- Job: support the edge of a removable hatch in an unmanned aircraft's pod and receive its screws.
- Datum: y aft from the nose, z up from the ground.
- Opening in the 1.2 mm starboard shell: y 464 to 612, z 172 to 422, corner radius 18. The shell is doubly curved; its surface is supplied.
- Hatch: 1.2 mm thick, 0.4 mm smaller all round. M3 x 6 screws at (y, z) 475 and 601 by 183 and 411, plus (472, 324) and (604, 324). Its flat pads end 1.6 mm under the outer surface.
- Frames stand behind the shell, with faces at y 456 and y 620.
- A circuit board 130 mm long in y and 110 high, centred at y 538, z 253, must pass straight out.
- Load: 11 N of suction on the hatch. Screws are undone often.
- 50 a year.

The rim must follow a doubly curved shell and carry six screw seats, each square to the local surface. Powder-printed PA12 makes that in one piece without a tool.

It is a 1.2 mm layer with room for a 0.15 mm bond under the shell. Outward it laps the shell by 7.5 mm, which ends 0.5 mm short of both frames. Inward it reaches 7 mm past the opening's edge, under the hatch. That leaves 134 mm clear in y, so the 130 mm board passes with 2 mm each side.

Threads in thin nylon would wear out, so each screw gets a 10 mm boss with a 4 mm hole for a heat-set M3 insert. The bosses reach 8 mm under the surface, past the screw's tip. A flat seat at 1.6 mm depth meets each hatch pad, so tightening doesn't bend the hatch. Round pads of 7 mm radius join the bosses to the narrow rim.

CAD program (CadQuery, mm):

```python
"""Avionics flange."""

import math
import cadquery as cq

GLUE = 0.15  # bond line under a skin
SEAM = GLUE / 2  # half the bond line where two skins meet edge to edge
INSERT_D, INSERT_L = 4, 4  # M3 heat-set insert
POD_ROWS = [  # y, half width, belly, back
    (0, 0, 270, 270), (25, 50, 216, 334), (100, 113, 148, 404), (220, 165, 92, 465), (380, 183, 57, 504),
    (550, 179, 52, 528), (700, 163, 82, 539), (820, 141, 134, 543), (920, 114, 206, 544), (1000, 89, 283, 543.5),
    (1070, 69, 356, 543), (1145, 55, 414, 542), (1210, 48, 441, 541), (1278, 45, 450, 540)]
POD_L = POD_ROWS[-1][0]
POD_EGG, POD_SHOULDER = 0.09, 0.65  # the section is wider and squarer above than below
POD_T = 1.2
POD_STATIONS = [5, 7, 9.5, 13, 18, 25, 36, 52, 72, 96, 125, 160, 200, 245, 295, 350, 410, 470, 530, 590, 650, 710, 765, 815,
                860, 900, 940, 975, 1010, 1040, 1070, 1100, 1130, 1160, 1190, 1220, 1250, POD_L]
AVIONICS_HATCH = [(464, 172), (612, 172), (612, 422), (464, 422)]
AVIONICS_SCREWS = [(y, z) for y in (475, 601) for z in (183, 411)] + [(472, 324), (604, 324)]
HATCH_R = 18
HATCH_SEAT = 1.6
FLANGE_IN, FLANGE_OUT, FLANGE_T, FLANGE_PAD = 7, 7.5, 1.2, 7
FAR = 3000


def sin(a):
    return math.sin(math.radians(a))


def cos(a):
    return math.cos(math.radians(a))


def fair(xs, ys):
    """A natural cubic spline through the given values."""
    h, m = [b - a for a, b in zip(xs, xs[1:])], [0.0] * len(xs)
    for _ in range(40):
        for i in range(1, len(xs) - 1):
            bend = (ys[i + 1] - ys[i]) / h[i] - (ys[i] - ys[i - 1]) / h[i - 1]
            m[i] = (6 * bend - h[i - 1] * m[i - 1] - h[i] * m[i + 1]) / (2 * (h[i - 1] + h[i]))

    def at(x):
        i = sum(x > k for k in xs[1:-1])
        t = (x - xs[i]) / h[i]
        return ys[i] * (1 - t) + ys[i + 1] * t + h[i] ** 2 / 6 * (m[i] * ((1 - t) ** 3 - 1 + t) + m[i + 1] * (t ** 3 - t))
    return at


def solve(rising, low, high):
    """Where a rising function passes zero."""
    for _ in range(26):
        mid = (low + high) / 2
        low, high = (low, mid) if rising(mid) > 0 else (mid, high)
    return mid


def band(outer, inner):
    return cq.Wire.assembleEdges([
        outer, cq.Edge.makeLine(outer.endPoint(), inner.endPoint()),
        inner, cq.Edge.makeLine(inner.startPoint(), outer.startPoint())])


def rounded(corners, radius, grow=0):
    """A prism over a rectangle with round corners, grown all round."""
    (y0, z0), _, (y1, z1), _ = corners
    return (
        cq.Workplane("YZ")
        .center((y0 + y1) / 2, (z0 + z1) / 2)
        .rect(y1 - y0 + 2 * grow, z1 - z0 + 2 * grow)
        .extrude(FAR)
        .edges("|X")
        .fillet(max(radius + grow, 3))
    )


POD_LINES = [fair([math.sqrt(row[0]) for row in POD_ROWS], [row[k] for row in POD_ROWS]) for k in (1, 2, 3)]


def pod_skin(y, a):
    """The port side's point at y and at the angle a, -90 on the belly to 90 on the back."""
    half, belly, back = (line(math.sqrt(y)) for line in POD_LINES)
    shaped = 1 - cos(180 * y / POD_L) ** 4
    n = 2 + POD_SHOULDER * shaped * (1 + sin(a)) / 2
    q = (abs(cos(a)) ** n + abs(sin(a)) ** n) ** (-1 / n)
    return cq.Vector(half * cos(a) * q * (1 + POD_EGG * shaped * sin(a) * q), y, (back + belly + (back - belly) * sin(a) * q) / 2)


def pod_point(y, a, inset=0):
    """The same, inset under the skin."""
    p = pod_skin(y, a)
    along = (pod_skin(y, a + 0.05) - pod_skin(y, a - 0.05)).normalized()
    out = cq.Vector(along.z, 0, -along.x)
    slope = out.dot(pod_skin(y + 0.01, a) - p) / 0.01
    return p - out * (inset * math.hypot(1, slope))


def pod_curve(y, inset=0):
    points = [cq.Vector(max(p.x, SEAM), y, p.z) for p in (pod_point(y, 180 * k / 16 - 90, inset) for k in range(17))]
    ends = [cq.Vector(points[1].x * 1.006, 0, 0), cq.Vector(-points[-2].x * 1.006, 0, 0)]
    return cq.Edge.makeSpline(points, tangents=ends, parameters=list(range(17)), scale=False)


def pod_side(y, z):
    """The plane that touches the port side at y, z; its normal points out."""
    a = solve(lambda a: pod_skin(y, a).z - z, -90, 90)
    p = pod_skin(y, a)
    aft = pod_skin(y + 0.01, a) - p
    return cq.Plane(origin=p, xDir=aft, normal=aft.cross(pod_skin(y, a + 0.01) - p))


def pod_layer(outer, inner, first=0, last=POD_L):
    """The port half between two depths under the skin."""
    stations = [y for y in POD_STATIONS if first <= y <= last]
    return cq.Solid.makeLoft([band(pod_curve(y, outer), pod_curve(y, inner)) for y in stations])


def near(corners):
    return dict(first=min(y for y, z in corners) - 110, last=max(y for y, z in corners) + 110)


corners = AVIONICS_HATCH
screws = AVIONICS_SCREWS

outline = (
    rounded(corners, HATCH_R, FLANGE_OUT)
    .cut(rounded(corners, HATCH_R, -FLANGE_IN))
    .union(cq.Workplane("YZ").pushPoints(screws).circle(FLANGE_PAD).extrude(FAR))
)
layer = pod_layer(POD_T + GLUE, POD_T + GLUE + FLANGE_T, **near(corners))
rim = cq.Workplane(obj=layer).intersect(outline)

sides = [pod_side(*s) for s in screws]
for side in sides:
    # bosses for the inserts
    rim = rim.union(cq.Workplane(side).workplane(offset=-HATCH_SEAT - 0.4).circle(5).extrude(-(INSERT_L + 2)))
for side in sides:
    seat = cq.Workplane(side).workplane(offset=-HATCH_SEAT)
    rim = rim.cut(seat.circle(4.4).extrude(2, combine=False))
    rim = rim.cut(seat.circle(INSERT_D / 2).extrude(10, both=True, combine=False))

result = rim.mirror("YZ")
```
